RF power of 600 W at 13.56 MHz, an estimated 22 A at most, and 400 V DC must reach a wafer electrode from a coaxial jack far below it, through room air inside an earthed column. From the electrode's underside, the part's axis is 22 off the electrode's; at the top is an M8 thread 12 deep, from 10 to 28 below the face an earthed hole of 70 surrounds it, centred on the electrode, and the jack's pin, 7 across, rises from a shoulder at 332 to its tip at 312. The pin is gripped by a springy contact band, 8 outside and 12 long, which this part holds; the jack is pulled off downward for service, and the shoulder may stand up to 4 nearer. One goes into each of 30 machines a year.

At 13.56 MHz the current runs in a skin about 0.018 deep, so surface counts and not section. A drawn copper bar of 12, silver plated, has some 8 milliohm over its length and loses 22² x 0.008 = 4 W. It also keeps 7 of air to the earthed hole.

The M8 stud is 11 long in a thread of 12, so the rod's shoulder seats on the electrode and carries the current there.

The rod ends 328 below the electrode, 4 short of the jack's shoulder. Its hole is 7.4 across and 20 deep, and the pin normally enters 16, which leaves the same 4 at the tip. A groove of 8, starting 1.2 inside the mouth, keeps the contact band in the rod when the jack is pulled away.

Spanner flats of 10 begin 25 from the lower end, above the hole, where the bar is solid. Apart from these flats, only the two ends are worked.

The model, in build123d:

```python
"""Bias rod."""

from build123d import *

UP = (0, 0, 1)
RIGHT = (1, 0, 0)
ON_BASE = (Align.CENTER, Align.CENTER, Align.MIN)


def spaced(count, pitch):
    return [(k - (count - 1) / 2) * pitch for k in range(count)]


PITCH = {3: 0.5, 4: 0.7, 5: 0.8, 6: 1, 8: 1.25, 10: 1.5, 20: 2.5}
LEAD_IN = 0.5
SOCKET_PLAY = 0.2
WELL_Z = 237
FLANGE_T = 14
BOTTOM_Z = WELL_Z - FLANGE_T
WAFER_Z = 585
TOP_T = 14
ELECTRODE_BASE_T = 12
BRAZE_Z = WAFER_Z - TOP_T
ELECTRODE_Z = BRAZE_Z - ELECTRODE_BASE_T
BIAS_ROD_D = 12
BIAS_ROD_FLATS = (10, 25, 37)
BIAS_STUD = (8, 11)
BIAS_ROD_Z = BOTTOM_Z + 8
CONTACT_BAND = (7, 8, 12)
CONTACT_HOLE = (7.4, 20)
CONTACT_LIP = 1.2


def facing(point, way):
    """A place whose z runs along way; on upright faces its x lies level."""
    return Plane(point, RIGHT if way[2] else (-way[1], way[0], 0), way).location


def disc(d, z0, z1, mode=Mode.ADD):
    with Locations((0, 0, z0)):
        Cylinder(d / 2, z1 - z0, align=ON_BASE, mode=mode)


def bore(d, z0, z1):
    disc(d, z0, z1, Mode.SUBTRACT)


def turned(*profile, arc=360, mode=Mode.ADD):
    with BuildSketch(Plane.XZ) as section:
        Polygon(*profile, align=None)
    revolve(section.sketch, Axis.Z, arc, mode=mode)


def drill(points, way, d, depth):
    with Locations(*[facing(p, way) for p in points]):
        Cylinder(d / 2, depth, align=ON_BASE, mode=Mode.SUBTRACT)


def ream(points, way, d, depth):
    """Reamed or bored seats, with a lead-in."""
    drill(points, way, d, depth)
    with Locations(*[facing(p, way) for p in points]):
        Cone(d / 2 + LEAD_IN, d / 2, LEAD_IN, align=ON_BASE, mode=Mode.SUBTRACT)


def stud(d, length, way, pitch=None, z=0):
    """A thread that stands on z, with a relief of two pitches and a chamfered start."""
    pitch = pitch or PITCH[d]
    r, root, neck = d / 2, round(d / 2 - 0.7 * pitch, 1), 2 * pitch
    turned(*[(x, z + way[2] * h) for x, h in ((0, 0), (root, 0), (root, neck), (r, neck), (r, length - r + root), (root, length), (0, length))])


def flats(across, z0, z1):
    with Locations(*[(x, 0, z0) for x in spaced(2, 2 * across)]):
        Box(across, 2 * across, z1 - z0, align=ON_BASE, mode=Mode.SUBTRACT)


end, (across, *span) = BIAS_ROD_Z - ELECTRODE_Z, BIAS_ROD_FLATS
with BuildPart() as rod:
    disc(BIAS_ROD_D, end, 0)
    chamfer(rod.edges().sort_by(Axis.Z)[0], 1)
    stud(*BIAS_STUD, UP)
    flats(across, *(end + z for z in span))
    ream([(0, 0, end)], UP, *CONTACT_HOLE)
    bore(CONTACT_BAND[1], end + CONTACT_LIP, end + CONTACT_LIP + CONTACT_BAND[2] + SOCKET_PLAY)  # the contact band springs into this

result = rod.part
```
